A crane-hung panel lifter of about 230 kg also has to be carried round the site on a forklift. Design what the tines go into.

The tines are up to 150 wide and 60 thick, at 600 mm centres, and enter at right angles to the beam. The part is fixed under the beam, a steel tube 65 wide with a flat underside. Measured from the beam's middle, the saddle's plates reach out to 170 mm. Panel ribs can come within 110 mm of the beam's underside, so stay above that. The lifter's head stands about a metre above the beam, so it must not rock much on the tines. Each side carries some 1.1 kN, with bumps. It lives outdoors. 80 a year.

A closed rectangular tube keeps the tine in on all four sides and needs nothing but a saw cut, so I take 180 x 80 x 3 in S355 and weld it under the beam. Inside it is 174 x 74, which leaves 24 mm of width and 14 mm of height round the largest tine for a driver to aim at. Centred 300 mm out, it starts 210 mm from the middle, 40 mm clear of the saddle, and its 80 mm depth stays above the ribs.

The length decides how far the lifter can rock. With 14 mm of play, a pocket only as long as the beam is wide, 65 mm, would let it tip by 11 degrees. At 345 mm the same play allows 2.3 degrees.

The model, in build123d:

```python
"""Fork pocket, drawn about its own middle, which lies 300 mm out along the beam (x) and 40 mm below the beam's underside; the tine enters along y."""

from build123d import *

CUT = Mode.SUBTRACT
POCKET_W = 180
POCKET_H = 80
POCKET_WALL = 3
POCKET_LENGTH = 345


def box_tube(w, h, wall, plane, length):
    """Hollow section, centred on the plane; the corner radius is 1.5 walls."""
    with BuildSketch(plane) as section:
        RectangleRounded(w, h, 1.5 * wall)
        RectangleRounded(w - 2 * wall, h - 2 * wall, 0.5 * wall, mode=CUT)
    extrude(section.sketch, length / 2, both=True)


with BuildPart() as pocket:
    box_tube(POCKET_W, POCKET_H, POCKET_WALL, Plane.XZ, POCKET_LENGTH)

result = pocket.part
```
